Please design the bracket that anchors the rear end of a track arm's tension spring.

It hangs under a level axle plate. Measure from the plate's underside, the axle's centre line and the arm's vertical plane. The spring's adjusting screw passes through a steel sleeve, 34 mm outside and 64 long, which your bracket holds in the arm's plane, 160 mm below the plate and pointing fore and aft. The pull is up to 4.1 kN forward. The plate has 17.5 mm holes 95 mm ahead of the axle and 95 behind, 46 mm inboard of the arm's plane. When the farmer changes the tread, the bracket moves sideways to other holes. Nuts 34.5 mm across hang under the plate 50 mm ahead and 50 behind, and may then come over the bracket. Muddy work; 2,000 a year.

The pull lies in the arm's plane, so I hang a 12 mm S355 plate in that plane and let it work edgewise. Its lower edge rests on the sleeve and is welded to it. From there it widens upward to two ears that are bent inboard under the axle plate, each with a 17.5 mm hole for an M16 bolt.

The pull's moment is 4.1 kN × 160 mm = 656 N·m. With the bolts 190 mm apart, each takes 3.5 kN of it.

Between the ears a gap 140 mm wide clears the nuts, whose outer edges come to 67 mm from the axle line, so the bracket can move to any tread. The gap runs 6 mm past the bend, so the ears fold cleanly. The inside radius of 26 mm is easy on thick plate and still leaves the bolt heads a flat seat.

It is laser cut, bent in one stroke, drilled and painted.

The model, in OpenSCAD:

```openscad
// Spring holder.

$fn = 96;
eps = 0.01;

M16_HOLE = 17.5;
HOLDER_T = 12;
HOLDER_R = 26;
HOLDER_EAR = [70, 120];
HOLDER_BOLT = 46;
HOLDER_EDGE = 72;
HOLDER_NOTCH = 44;
SLEEVE_D = 34;
SLEEVE_L = 64;
SLEEVE_DROP = 160;
HOLDER_X = (HOLDER_EAR[0] + HOLDER_EAR[1]) / 2;
HOLDER_FOOT = -SLEEVE_DROP + SLEEVE_D / 2;
HOLDER_SIDE = [
    [SLEEVE_L / 2 - 4, HOLDER_FOOT],
    [HOLDER_EAR[1], -HOLDER_NOTCH - 14],
    [HOLDER_EAR[1], 0],
    [HOLDER_EAR[0], 0],
    [HOLDER_EAR[0], -HOLDER_NOTCH]
];

bend_x = HOLDER_T / 2 + HOLDER_R;
bend_z = -HOLDER_T - HOLDER_R;

// Points of the bend at radius r, from angle a to angle b
function bend(r, a, b, n = $fn / 4) = [
    for (i = [0 : n])
        let (t = a + (b - a) * i / n)
        [bend_x + r * cos(t), bend_z + r * sin(t)]
];

// The section of the bent plate
module plate() {
    rotate([90, 0, 0])
        linear_extrude(2 * (HOLDER_EAR[1] + eps), center = true)
            polygon(concat(
                [[-HOLDER_T / 2, HOLDER_FOOT]],
                bend(HOLDER_R + HOLDER_T, 180, 90),
                [[HOLDER_EDGE, 0], [HOLDER_EDGE, -HOLDER_T]],
                bend(HOLDER_R, 90, 180),
                [[HOLDER_T / 2, HOLDER_FOOT]]
            ));
}

module side() {
    rotate([90, 0, 90])
        linear_extrude(2 * (HOLDER_EDGE + eps), center = true)
            polygon(concat(
                HOLDER_SIDE,
                [for (i = [len(HOLDER_SIDE) - 1 : -1 : 0])
                    [-HOLDER_SIDE[i][0], HOLDER_SIDE[i][1]]]
            ));
}

module holder() {
    difference() {
        intersection() {
            plate();
            side();
        }
        for (y = [-HOLDER_X, HOLDER_X])
            translate([HOLDER_BOLT, y, -HOLDER_T - eps])
                cylinder(d = M16_HOLE, h = HOLDER_T + 2 * eps);
    }
}

holder();
```
